- Plain bearing between the deck of a pool robot and the pump turret that turns on it.
- Datum: top face of the deck's collar, on the turning axis.
- Deck: bore 41 mm at the top, tapering to 40.7 mm, 12.5 mm deep, edge broken by 0.4 mm.
- Turret: neck 36 mm at the top, tapering to 35.7 mm. Its flat underside must run 2 mm above the collar.
- Both neighbours are ABS.
- Under way: 1.5 N sideways and up to 2.5 N downward.
- The turret is turned by only 32 N mm; friction may use half.
- Runs wet, with fine grit about, and can't be greased.
- 60,000 pieces a year.

ABS on ABS would drag and wear, so a separate acetal ring goes between them. It is moulded, with bore and thrust face formed in the same half of the tool so that they stay square to each other.

A 2 mm flange sets the turret's height. It ends at 22.5 mm radius, because every millimetre more adds friction torque. At a friction of 0.2 the side load costs 1.5 x 18 x 0.2 = 5.4 N mm and the thrust 2.5 x 21 x 0.2 = 10.5 N mm. The sum just fits the 16 N mm allowed.

The sleeve reaches 9.5 mm into the bore and steadies the neck. Its wall is about 2 mm. It has 0.2 mm of radial play in the deck and about 0.3 mm round the neck, so fine grit can pass, and the ring can turn on whichever side runs easier. Its ends are chamfered.

The part in CadQuery (millimetres):

```python
"""Slip ring, drawn in its place in the robot: the top face of the deck's collar is at z = 143.5, not at 0."""

import cadquery as cq

COLLAR_Z = 143.5
BORE_R = 20.5
BORE_Z = 131
PLATE_Z = 145.5
NECK_R = 18
THRUST_R = 22.5

inner, outer = NECK_R + 0.15, BORE_R - 0.2
ring = (
    cq.Workplane("XZ")
    .polyline([
        (inner, BORE_Z + 3),
        (outer - 0.7, BORE_Z + 3),
        (outer - 0.1, BORE_Z + 3.6),
        (outer, COLLAR_Z),
        (THRUST_R, COLLAR_Z),
        (THRUST_R, PLATE_Z),
        (inner + 0.75, PLATE_Z),
        (inner + 0.15, PLATE_Z - 0.6),
    ])
    .close()
    .revolve(360, (0, 0, 0), (0, 1, 0))
)

result = ring
```
